Please design the frame that leads the magnetic flux round the coil of a small lock solenoid, from the pole at its foot to a plate on top. It also holds the solenoid together. 30,000 a year, dry housing, -20 to 60 °C.

Heights are from the frame's underside, on the coil's axis:
- Pole: stands on the frame at 2 mm; 12.4 mm across, with 80 mm² of iron round its spring pocket. Its 9.44 mm neck goes through and is riveted underneath.
- Bobbin with coil: 27 mm wide between the frame's sides, 38.3 mm high, open to front and back for the leads.
- Top plate: 33 x 24 x 2 mm, underside at 40.5 mm. Each 24 mm end has a central notch 8.1 mm wide and 2.05 mm deep, by which the frame must hold it for good.
- Housing: beads hold the frame from below, 11 mm either side of the axis, and from above at 43.1 mm, 15.5 mm either side. Space 35 x 28 mm.

The frame must carry the pole's flux without choking it. A U of 2 mm sheet, 24 mm deep, has two legs with 2 x 24 x 2 = 96 mm² together, more than the pole's 80 mm². DC01 is soft magnetically, bends well and is cheap; it is zinc plated against rust.

The U is 33 mm wide outside and 29 mm inside, which leaves the bobbin 1 mm at each side. The bends have 1 mm inner radius. Front and back stay open for the leads. The base has a 9.5 mm hole for the pole's neck.

Each leg ends at 40.5 mm, where the plate rests, and carries a lug 8 mm wide that passes through the plate's notch. After fitting, the lug is staked to a head 9.6 mm wide and 0.6 mm high. This holds the plate without screws, and its top at 43.1 mm meets the housing's bead.

At this volume the blank is pierced, cut and bent in a progressive die.

The model, in CadQuery:

```python
"""Yoke. Its lugs are staked over the plate; lug is their plain height before"""

import cadquery as cq

YOKE_T = 2
YOKE_W = 33
YOKE_D = 24
YOKE_H = 40.5
LUG_W = 8
LUG_HEAD = 0.6
LUG_SPREAD = 0.8
POLE_NECK = 9.5
UP = (True, True, False)
lug = None

inside = (
    cq.Workplane("XY", origin=(0, 0, YOKE_T))
    .box(YOKE_W - 2 * YOKE_T, YOKE_D, YOKE_H, centered=UP)
    .edges("|Y and <Z")
    .fillet(1)
)
yoke = (
    cq.Workplane("XY")
    .box(YOKE_W, YOKE_D, YOKE_H, centered=UP)
    .edges("|Y and <Z")
    .fillet(YOKE_T + 1)
    .cut(inside)
    .faces("<Z")
    .workplane(origin=(0, 0, 0))
    .hole(POLE_NECK)
)

lugs = (
    cq.Workplane("XY", origin=(0, 0, YOKE_H))
    .rarray(YOKE_W - YOKE_T, 1, 2, 1)
    .rect(YOKE_T, LUG_W)
    .extrude(lug or YOKE_T)
)
yoke = yoke.union(lugs)
if not lug:
    heads = (
        cq.Workplane("XY", origin=(0, 0, YOKE_H + YOKE_T))
        .rarray(YOKE_W - YOKE_T, 1, 2, 1)
        .rect(YOKE_T, LUG_W + 2 * LUG_SPREAD)
        .extrude(LUG_HEAD)
    )
    yoke = yoke.union(heads)

result = yoke
```
